A mains cord 6.4 mm thick enters the base of a charging station, and this piece must hold it so that a pull of 60 N never reaches the terminals. The cord lies on a ridge 2 mm wide that crosses under it. On either side stands a round boss of 6.5 mm for a 2.9 mm thread-forming screw; the two are 14 mm apart, centred on the ridge, and their tops are level with the top of the cord. Along the cord there is room for 12 mm. The place is dry but holds live parts, so whatever is used there must not feed a flame. The yearly need is 30,000.

The piece bridges the cord from boss to boss. Next to live parts it should insulate and not burn on, so it is moulded in flame-retardant ABS rather than bent from steel.

It is a plate of 21 × 7 mm, 2.5 mm thick, with round corners and two 3.2 mm holes at 14 mm. Since the bosses end level with the cord's top, a flat plate would only touch the cord. Two ribs, 1 mm high and 1 mm wide, therefore run across it underneath. They stand 2.4 mm to either side of the middle, so they press the sheath down beside the ridge below and put a slight kink in the cord. The screws tighten the plate onto the bosses, which fixes the bite at 1 mm however hard they are driven. Whether that holds 60 N is to be tested with the real cord.

The model, in build123d:

```python
"""Cord clamp."""

from build123d import *

DRAFT = 1
CLEAR = 3.2
SIDES = (-1, 1)  # the signs of a mirrored pair: ribs along x, holes along y
CLAMP_SCREW = 7
CORD_D = 6.4
ADD = Mode.ADD
CUT = Mode.SUBTRACT
HERE = Location()


def both(*places):
    """Each place and its mirror image across the centre line."""
    return [(x, side * y) for x, y in places for side in SIDES]


def rect(x0, x1, y0, y1, r=0):
    with BuildSketch() as outline:
        with Locations(((x0 + x1) / 2, (y0 + y1) / 2)):
            Rectangle(abs(x1 - x0), abs(y1 - y0))
        if r:
            fillet(outline.vertices(), r)
    return outline.sketch


def around(place, length, width, r=0):
    return rect(place[0] - length / 2, place[0] + length / 2, place[1] - width / 2, place[1] + width / 2, r)


def disc(place, d):
    with BuildSketch() as outline:
        with Locations(tuple(place[:2])):
            Circle(d / 2)
    return outline.sketch


def drafted(outlines, z0, z1, mode=ADD, draft=DRAFT, at=HERE):
    """Extrudes outlines from z0 to z1; they narrow by the draft on the way."""
    solids = []
    for outline in outlines if isinstance(outlines, list) else [outlines]:
        face = outline.face() if outline.face().normal_at().Z > 0 else -outline.face()
        solid = extrude(face, abs(z1 - z0), taper=draft, mode=Mode.PRIVATE).solid()
        solids.append(at * Pos(0, 0, z0) * (solid if z1 > z0 else solid.mirror(Plane.XY)))
    add(solids, mode=mode)


def straight(outlines, z0, z1, mode=ADD, at=HERE):
    drafted(outlines, z0, z1, mode, 0, at)


def holes(places, d, z0, z1, at=HERE):
    straight([disc(p, d) for p in places], z0, z1, CUT, at)


with BuildPart() as clamp:
    straight(around((0, 0), 7, 2 * CLAMP_SCREW + 7, 3), 0, 2.5)
    straight([around((s * 2.4, 0), 1, CORD_D - 0.6) for s in SIDES], -1, 0)
    holes(both((0, CLAMP_SCREW)), CLEAR, 0, 2.5)

result = clamp.part
```
